A litter robot's gripper has two fingers, and this one is turned by a servo and turns the other. It swings on a 6 mm pin through a palm 40 mm wide; the servo's horn lies against its rear side, 27.5 mm from the palm's middle, with two 3 mm pegs, 5 mm long, 7 mm either side of the pin's axis. In front of the palm the other finger, pivoted 60 mm away, carries 30-tooth gearing of module 2, 12 mm wide, with a gap on the line between the pivots when both fingers point straight ahead. In that position the fingers hold a 68 mm bottle, 118 mm beyond the pivots, on 2 mm rubber pads; they swing 14° inward and 65° outward. The servo gives 4 N m, 6 at peak. Outdoor use, 20 a year.

Claw, gear and drive in one piece suit printing at this volume, so it is PA12, painted.

Two lugs, 7 mm thick behind and 12 mm in front, straddle the palm with a 41 mm gap. The front one carries 16 teeth over half a circle, enough for the 79° swing, with one on the line between the pivots. The other finger takes half the torque when both press on a bottle, but all of it when it alone is caught: at peak 6 N m / 30 mm = 200 N on the teeth. That bends a tooth with 200 / (12 × 2 × 0.36) = 23 MPa, about half of PA12's yield strength.

The horn's pegs enter two holes, 5.1 mm wide and 5.5 mm deep, each with a stainless steel bush in it, 5 mm outside, 3.05 mm inside and 5 mm long. At peak each peg presses with 6 / 0.014 = 429 N. In a plain slot a round peg would meet the flat flank only on a strip about 0.57 mm wide and 5 mm long. That is 150 MPa, over three times PA12's yield strength of about 45 MPa: the pegs would dent the flanks and the drive would work loose. The bushes are bonded in while they sit on the horn's greased pegs, which sets their spacing; each then presses on 5 × 5 mm of PA12 with 17 MPa.

The claw is 55 mm wide, reaches 144 mm and tapers to a 10 mm tip. Its gripping face lies 6 mm outside the pivot, so with a 2 mm pad it stands 34 mm from the middle, half a bottle.

CAD program (build123d, mm):

```python
"""Driven finger."""

import math
from build123d import *

MODULE = 2
BACKLASH = 0.35
FINGER_L = 144
FINGER_HALF = 27.5
FINGER_LUG = 7
FINGER_PIN = 6
FINGER_TEETH = 30
FINGER_FACE = 12
FINGER_CUT = (144, 324)
PAD_X = 6
PAD_Z = (100, 140)
HORN_PEGS = [(7, 0), (-7, 0)]
PEG_HOLE, PEG_HOLE_DEEP = 5.1, 5.5  # for a steel bush, 5 outside, 3.05 inside and 5 long
X, Y, Z = Vector(1, 0, 0), Vector(0, 1, 0), Vector(0, 0, 1)


def on(point, normal, x_dir=None):
    """A place at point whose z looks along normal."""
    return Plane(point, x_dir=x_dir, z_dir=normal).location


def ring(diameter, count, start=0):
    """Points on a bolt circle."""
    return [(diameter / 2 * math.cos(a), diameter / 2 * math.sin(a)) for a in (math.radians(start + 360 * k / count) for k in range(count))]


def tooth(teeth):
    """An involute tooth of 20 degrees: (height over the pitch line, half width) at root, flank and tip."""
    pitch, pressure = MODULE * teeth / 2, math.radians(20)
    base = pitch * math.cos(pressure)

    def flank(r):
        roll = math.acos(min(base / r, 1))
        half = (math.pi * MODULE - BACKLASH) / (4 * pitch) + math.tan(pressure) - pressure - math.tan(roll) + roll
        return r * math.cos(half) - pitch, r * math.sin(half)
    low = max(base - pitch, -MODULE)
    return [flank(pitch + h) for h in (-1.25 * MODULE - 0.6, low, (low + MODULE) / 2, MODULE)]


def tooth_outline(teeth):
    root, low, mid, tip = tooth(teeth)
    root = (root[0], low[1] + 0.1)
    flip = lambda p: (p[0], -p[1])
    with BuildLine() as outline:
        Polyline(flip(low), flip(root), root, low)
        ThreePointArc(low, mid, tip)
        Line(tip, flip(tip))
        ThreePointArc(flip(tip), flip(mid), flip(low))
    return outline.wire()


def finger_outline():
    """A claw seen from outside, with y along the tool from its pivot."""
    with BuildSketch() as outline:
        with BuildLine():
            flank = TangentArc((FINGER_HALF, 69), (5, FINGER_L), tangent=(0, 1))
            Polyline((0, -14), (FINGER_HALF, -14), flank @ 0)
            Line(flank @ 1, (0, FINGER_L))
            mirror(about=Plane.YZ)
        make_face()
    return outline.sketch


def finger(phase):
    """A claw about its pivot (y), with x outward and z along the tool; its front lug is a half gear."""
    lug, gap, pitch, step = 13, FINGER_HALF - FINGER_LUG, MODULE * FINGER_TEETH / 2, 360 / FINGER_TEETH
    first, last = FINGER_CUT[0] + phase * step, FINGER_CUT[1] - phase * step
    with BuildPart() as claw:
        with BuildSketch(Plane.XZ):
            with BuildLine():
                back = ThreePointArc((lug, -2), (29, 64), (PAD_X + 5, FINGER_L))
                Polyline(back @ 1, (PAD_X, FINGER_L), (PAD_X, PAD_Z[0] - 2))
                belly = ThreePointArc((PAD_X, PAD_Z[0] - 2), (16, 54), (2, 12))
                Polyline(belly @ 1, (0, 0), back @ 0)
            make_face()
            Circle(lug)
        extrude(amount=FINGER_HALF, both=True)
        with BuildSketch(Plane.YZ):
            add(finger_outline())
            with Locations((0, 60)):
                SlotOverall(68, 26, rotation=90, mode=Mode.SUBTRACT)
            RectangleRounded(2 * gap, 36, 3, mode=Mode.SUBTRACT)
        extrude(amount=40, both=True, mode=Mode.INTERSECT)
        with BuildSketch(Plane.XZ.offset(-gap)):
            Circle(pitch - 1.25 * MODULE)
            Polygon((0, 0), *[ring(4 * pitch, 1, a)[0] for a in (FINGER_CUT[0] - step / 2, 200, 270, FINGER_CUT[1] + step / 2)], align=None, mode=Mode.INTERSECT)
            Circle(lug)
            with PolarLocations(pitch, round((last - first) / step) + 1, first, last - first, endpoint=True):
                add(Face(tooth_outline(FINGER_TEETH)))
        extrude(amount=FINGER_FACE, dir=Y)
        with Locations(on((0, 0, 0), Y)):
            Cylinder(FINGER_PIN / 2 + 0.125, 80, mode=Mode.SUBTRACT)
    return claw.part


def flank(link, side, x=0.0, s=0.0):
    """A place on one side of a link: x along the link, z outward."""
    return link * on((side * x, 0, s), X * side, Z)


with BuildPart() as claw:
    add(finger(0))
    with BuildSketch(Plane.XZ.offset(FINGER_HALF)):  # the horn's pegs drive in two bushes, bonded in while they sit on the greased pegs
        with Locations(*HORN_PEGS):
            Circle(PEG_HOLE / 2)
    extrude(amount=-PEG_HOLE_DEEP, mode=Mode.SUBTRACT)

result = claw.part
```
